Carry a robot's control units, about 4.5 kg with their wiring duct, on one panel that is wired on a bench and then slid in from the front; 200 a year. From the robot's middle it rests on M5 spacers at (−397, ±131), (196, ±131) and (−196, −26), 40 mm above the decks, and fits between posts at y ±152 and from x −424 to a battery tray at 218. Units and duct need 48 M4 threads and a circuit board six M3, at their makers' hole patterns; motor leads rise at (−130, ±40) through 80 × 28 grommets and are tied below at (−78, ±40), charging leads pass a 26 mm grommet at (134, 70), and an antenna lead a 12 mm one at (−397, 0).

The long spacing sets the form: 593 mm between the end spacers. With about 60 N of units and plate, a flat 3 mm aluminium sheet would sag some 3.5 mm, leaving the middle spacer out of the sum. Bending both long edges down by 20 mm cuts that to about 0.2 mm, for no extra piece. The lips still hang 23 mm clear of the decks.

At 616 × 296 mm the plate leaves about 4 mm to the posts on each side, enough to slide it in, and 10 mm to the battery tray.

Aluminium 5052 bends without cracking, spreads the units' heat and needs no paint. The laser cuts every hole in one pass: 5.4 mm for the M4 press-in nuts and 4.2 mm for the board's standoffs. With the threads fixed in the plate, units are fitted from above and nobody has to hold a nut underneath. The lead openings take their grommets directly, so no cable touches a cut edge.

CAD program (FreeCAD, mm):

```python
"""Electronics plate."""

import math

import FreeCAD as App
import Part
from FreeCAD import Vector

CLEAR = {3: 3.4, 4: 4.5, 5: 5.5, 6: 6.6}  # clearance holes, ISO 273
CLINCH = {3: (4.2, 6.3, 1.5), 4: (5.4, 7.9, 2), 5: (6.4, 8.7, 2)}  # shank, body, height
SHELF_X, SHELF_W, SHELF_T, SHELF_LIP = (-408, 208), 296, 3, 20
STANDOFF_X, STANDOFF_Y, MIDDLE_STANDOFF = (-397, 196), 131, (-196, -26)
MOTOR_SLOT_X = -130
MOTOR_SLOT_Y = 40
MOTOR_SLOT = (80, 28)
MOTOR_SLOT_R = 12
CHARGE_HOLE_AT, CHARGE_HOLE_D, COAX_HOLE_AT, COAX_HOLE_D = (134, 70), 26, (-397, 0), 12
BOARD_X = -257
BOARD_Y = -85
BOARD_HOLES = (80, 140)
EAR = 12
DUCT_X = -42
DUCT_SCREW_PITCH = 140
TIE_HOLE = 4.8
MOTOR_TIE_X = -78
UNITS = {  # length, screw pitch across (0: one screw in each ear)
    "Servo drive": (120, 60),
    "Computer": (136, 76),
    "Safety controller": (66, 0),
    "Network switch": (78, 0),
    "Wireless client": (72, 0),
    "Inertial sensor": (36, 0),
    "Converter": (104, 52),
    "Contactor": (40, 0),
    "Precharge resistor": (50, 0),
    "Charge diode": (56, 0),
    "Brake relay": (50, 0),
    "Brake release": (92, 0),
    "Fuse holder": (60, 0),
    "Control fuse holder": (50, 0),
    "Minus block": (104, 0),
}
UNIT_AT = {
    "Servo drive": [(-106, -100, 0), (-106, 100, 0)],
    "Computer": [(-338, 58, 90)],
    "Safety controller": [(-236, 68, 0)],
    "Network switch": [(-234, 126, 0)],
    "Wireless client": [(-370, -72, 90)],
    "Inertial sensor": [(4, -42, 0)],
    "Converter": [(38, 104, 0)],
    "Contactor": [(164, -106, 0), (164, -46, 0), (146, 116, 0)],
    "Precharge resistor": [(88, -77, 0)],
    "Charge diode": [(150, 39, 0)],
    "Brake relay": [(78, -44, 0)],
    "Brake release": [(34, 44, 0)],
    "Fuse holder": [(94, -128, 0)],
    "Control fuse holder": [(10, -128, 0)],
    "Minus block": [(38, -101, 0)],
}
SIDES = (-1, 1)


def grid(length, width):
    return [Vector(i * length / 2, j * width / 2, 0) for i in SIDES for j in SIDES]


def placed(x, y, turn, point):
    return Vector(x, y, 0) + App.Rotation(Vector(0, 0, 1), turn).multVec(point)


STANDOFFS = [Vector(*MIDDLE_STANDOFF, 0), *(Vector(x, side * STANDOFF_Y, 0) for x in STANDOFF_X for side in SIDES)]
BOARD_HOLE_PLACES = [Vector(i * BOARD_HOLES[0] / 2, j * BOARD_HOLES[1] / 2, 0) for i in SIDES for j in (-1, 0, 1)]
BOARD_SCREWS = [placed(BOARD_X, BOARD_Y, 90, place) for place in BOARD_HOLE_PLACES]
MOTOR_SLOTS = [Vector(MOTOR_SLOT_X, side * MOTOR_SLOT_Y, 0) for side in SIDES]
DUCT_SCREWS = [Vector(DUCT_X + (k - 1.5) * DUCT_SCREW_PITCH, 0, 0) for k in range(4)]
SHELF_TIES = [Vector(MOTOR_TIE_X, side * MOTOR_SLOT_Y, 0) for side in SIDES]


def unit_holes(name):
    length, across = UNITS[name]
    return grid(length + EAR, across) if across else [Vector(i * (length + EAR) / 2, 0, 0) for i in SIDES]


UNIT_SCREWS = [placed(x, y, turn, hole) for name in UNITS for x, y, turn in UNIT_AT[name] for hole in unit_holes(name)]


def flange(edge, side, width, height, t):
    """A bend of inside radius t with its leg. edge: the corner of the sheet's end, on the bend's outer face."""
    def at(out, down):
        return edge + Vector(0, side * out, -down)

    c = math.sqrt(0.5)
    outer = Part.Arc(at(0, 0), at(2 * t * c, 2 * t * (1 - c)), at(2 * t, 2 * t)).toShape()
    leg = Part.makePolygon([at(2 * t, 2 * t), at(2 * t, height), at(t, height), at(t, 2 * t)])
    inner = Part.Arc(at(t, 2 * t), at(t * c, t * (2 - c)), at(0, t)).toShape()
    end = Part.LineSegment(at(0, t), at(0, 0)).toShape()
    return Part.Face(Part.Wire([outer, *leg.Edges, inner, end])).extrude(Vector(width, 0, 0))


def pierce(places, diameter, reach=10):
    """Holes through a sheet at these places."""
    return [Part.makeCylinder(diameter / 2, 2 * reach, place - Vector(0, 0, reach)) for place in places]


def opening(place, length, height, radius, reach=10):
    """A rounded opening through a sheet."""
    box = Part.makeBox(length, height, 2 * reach, place - Vector(length / 2, height / 2, reach))
    return box.makeFillet(radius, [e for e in box.Edges if e.BoundBox.ZLength > reach])


t, length = SHELF_T, SHELF_X[1] - SHELF_X[0]
half = SHELF_W / 2 - 2 * t
plate = Part.makeBox(length, 2 * half, t, Vector(SHELF_X[0], -half, 0))
plate = plate.multiFuse([flange(Vector(SHELF_X[0], side * half, t), side, length, SHELF_LIP, t) for side in SIDES])
plate = plate.removeSplitter()

cuts = [opening(slot, *MOTOR_SLOT, MOTOR_SLOT_R) for slot in MOTOR_SLOTS]
cuts += pierce([Vector(*CHARGE_HOLE_AT, 0)], CHARGE_HOLE_D)
cuts += pierce([Vector(*COAX_HOLE_AT, 0)], COAX_HOLE_D)
cuts += pierce(SHELF_TIES, TIE_HOLE)
cuts += pierce(STANDOFFS, CLEAR[5])
cuts += pierce(UNIT_SCREWS + DUCT_SCREWS, CLINCH[4][0])
cuts += pierce(BOARD_SCREWS, CLINCH[3][0])

result = plate.cut(cuts)
Part.show(result)
```
